Packs and loads of changing shape are strapped to this upper deck of a quadcopter, pressing on it with 35 N in a hover and 80 N at full thrust. With x from the centre line and y toward the tail, it is screwed with M3 to standoffs at (±33.5, -46.1), (±30.2, 28.5), (±22, -135) and (±19.3, 99) mm; propeller discs of 101.5 mm radius turn at its own level about (±147.5, -107.9) and (±133.9, 106.6); a camera tilts up to 40° about an axis at y = -119.5, 12.5 mm below the plate, with a lens 14 mm across that reaches 15 mm from the axis. Two 4.5 mm battery leads drop between the tail standoffs, a fan at y = 70.5 draws air from above, and an action camera's mount needs 5.5 mm holes at (±31.5, -115), (±36.5, -83) and (0, -87.5).

The discs on either side limit the width at nose and tail. The deck is 48 mm wide where the straps go round it. It widens to 86 mm only at the ears for the action camera, and there the nearest disc still passes with 6 mm to spare.

It is routed from 2.5 mm phenolic laminate. With all 80 N in the middle of the 75 mm between the inner standoffs, and about 29 mm of width left beside the slots, the stress is 80 x 75 / 4 / 30 = 50 MPa.

- At 40° of tilt the lens rises above the plate's underside, so the nose has a hollow of 20 mm radius, open to the front.
- A second hollow between the tail standoffs lets the battery leads down.
- Small teeth on the edges, 3 mm proud, keep the straps from creeping.
- Slanted slots save weight, and the last pair lies over the fan.

The model, in CadQuery:

```python
"""Top plate."""

import math
import cadquery as cq

TOP_T = 2.5
M3_HOLE = 3.2
WINDOW_R = 1.1  # corners of the routed windows
STACK_Y = -10
STACK_PITCH = 30.5
FRONT_SWEEP, REAR_SWEEP = -32, 40.5
ARM_POST = (26.5, 8)
NOSE_POST, TAIL_POST = (22, -135), (19.3, 99)
BIG_SLOT, SMALL_SLOT = [(6.3, -50.5), (18, -39.5), (18, -30.5), (6.3, -41.5)], [(4.3, 16.5), (13.3, 25), (13.3, 34), (4.3, 25.5)]
BIG_SLOT_PITCH, SMALL_SLOT_PITCH, SLOT_R = 23.3, 22.3, 1.5


def on_arm(front, along, across):
    """A point of a left arm in the frame's plan; across counts away from the other left arm."""
    sweep, side = (math.radians(FRONT_SWEEP), -1) if front else (math.radians(REAR_SWEEP), 1)
    return (STACK_PITCH / 2 + along * math.cos(sweep) - side * across * math.sin(sweep),
            STACK_Y + side * STACK_PITCH / 2 + along * math.sin(sweep) + side * across * math.cos(sweep))


def both(*points):
    """Points and their mirror images across the centre line."""
    return [(side * x, y) for x, y in points for side in (1, -1)]


FRONT_POST, REAR_POST = on_arm(True, *ARM_POST), on_arm(False, *ARM_POST)
ARM_POSTS = both(FRONT_POST, REAR_POST)
END_POSTS = both(NOSE_POST, TAIL_POST)


def belt(circles):
    """The outline of a belt that runs anticlockwise round circles (x, y, r); a negative r is a hollow in the outline."""
    runs = []
    for (x0, y0, r0), (x1, y1, r1) in zip(circles, circles[1:] + circles[:1]):
        heading = math.atan2(y1 - y0, x1 - x0) - math.asin((r1 - r0) / math.hypot(x1 - x0, y1 - y0))
        out_x, out_y = math.sin(heading), -math.cos(heading)
        runs.append(((x0 + out_x * r0, y0 + out_y * r0), (x1 + out_x * r1, y1 + out_y * r1)))
    outline = cq.Workplane("XY").moveTo(*runs[0][0])
    for (_, end), (following, _) in zip(runs, runs[1:] + runs[:1]):
        outline = outline.lineTo(*end).tangentArcPoint(following, relative=False)
    return outline.close()


def symmetric(half):
    """A belt from the circles of its left half, listed from nose to tail."""
    return belt(half + [(-x, y, r) for x, y, r in reversed(half) if x])


def rounded(corners, radius=WINDOW_R):
    """A polygon with rounded corners."""
    if sum(a[0] * b[1] - a[1] * b[0] for a, b in zip(corners, corners[1:] + corners[:1])) < 0:
        corners = corners[::-1]
    points, circles = [cq.Vector(x, y) for x, y in corners], []
    for k, point in enumerate(points):
        before, after = (point - points[k - 1]).normalized(), (points[(k + 1) % len(points)] - point).normalized()
        r = math.copysign(radius, before.cross(after).z)
        centre = point + cq.Vector(0, 0, r / (1 + before.dot(after))).cross(before + after)
        circles.append((centre.x, centre.y, r))
    return belt(circles)


def window_pair(corners):
    return [rounded([(side * x, y) for x, y in corners]) for side in (1, -1)]


def chevrons(small_rows):
    """The corners of the slanted slots in the battery deck."""
    return [[(side * x, y + row * pitch) for x, y in slot] for slot, pitch, rows in ((BIG_SLOT, BIG_SLOT_PITCH, 3), (SMALL_SLOT, SMALL_SLOT_PITCH, small_rows))
            for row in range(rows) for side in (1, -1)]


ears = [(31.5, -115), (36.5, -83)]  # for an action camera's mount
strap_stops = [c for y in (-25, 6) for c in ((26, y - 4.5, -2), (25, y, 2), (26, y + 4.5, -2))]
plate = (
    symmetric([(0, -116, -20), (21, -119, -3), (*NOSE_POST, 5.2), (*ears[0], 6.3), (34.5, -99.5, -8.2), (*ears[1], 6.3), (27, -72.5, -3.5), (25.5, -54, -2),
               (*FRONT_POST, 5.5), (28, -36, -4), *strap_stops, (28, 18.5, -4), (*REAR_POST, 5.3), (29.5, 44.5, -10), (25.5, 77, -6), (18.5, 89, 6),
               (*TAIL_POST, 5.2), (0, TAIL_POST[1], -13.9)])
    .extrude(TOP_T)
)
plate = plate.cut(cq.Workplane("XY").pushPoints(ARM_POSTS + END_POSTS).circle(M3_HOLE / 2).extrude(TOP_T))
plate = plate.cut(cq.Workplane("XY").pushPoints(both(*ears) + [(0, -87.5)]).circle(5.5 / 2).extrude(TOP_T))

windows = [
    *window_pair([(13.5, -83), (20, -92), (13, -95), (8, -92), (8.5, -87)]),
    *window_pair([(11.5, -77.5), (18.5, -75.5), (18.5, -53), (11.5, -60)]),
    rounded([(-5.5, -80), (5.5, -80), (5.5, -65.5), (0, -70), (-5.5, -65.5)]),
    *[rounded(slot, SLOT_R) for slot in chevrons(3)],
]
for window in windows:
    plate = plate.cut(window.extrude(TOP_T))

result = plate
```
